Water leaves a robot's mop tank through two small outlets, and each needs something that meters it. A small air pump puts slight pressure on the tank when the cloth should be wetted. With the pump off, the flow should all but stop.

From the tank's inner floor: each outlet is a 2 mm hole, in the middle of a round cup with an 8.1 mm bore and walls 3 mm high. Slots 2 mm wide run through the cup's walls down to the floor, so that the last water gets in. Above the cup there are 13 mm of free height. The part sits in tap water with a little floor cleaner, has to stay put when the tank is shaken under the tap, and goes in by hand before the tank is closed for good. 600,000 a year.

What is needed is a fine, even resistance that water can soak through from the side. Felt does this: it passes water slowly under pressure and holds it by its fibres when the pressure is gone. How much it still weeps must be tested.

The piece is a plain disc, cut from sheet with a steel-rule die. It is 8.7 mm in diameter, 0.6 over the cup's bore, and is held by its own springiness, so that no water slips past its edge. A steel-rule die cuts felt to about ±0.4 mm. With a nominal 8.3 mm, a small disc of 7.9 mm would lie 0.2 loose in the cup, leak round its edge and come out when the tank is shaken. From 8.7 mm, every disc is 0.2 to 1.0 over the bore, which felt takes up when it is pressed in by hand. At 3 mm thick it fills the cup to the top, where the walls support its edge all round except at the slots.

Water enters at the top and through the slots, then has to cross about 3 mm of felt from the rim to reach the 2 mm hole. The disc has no right or wrong side, which helps when it is fitted by hand.

CAD program (OpenSCAD, mm):

```openscad
// Wick.

$fn = 96;

wick_d = 8.7;  // die-cut to 0.4 either way, and still tight in the cup's 8.1 bore
wick_h = 3;

cylinder(d = wick_d, h = wick_h);
```
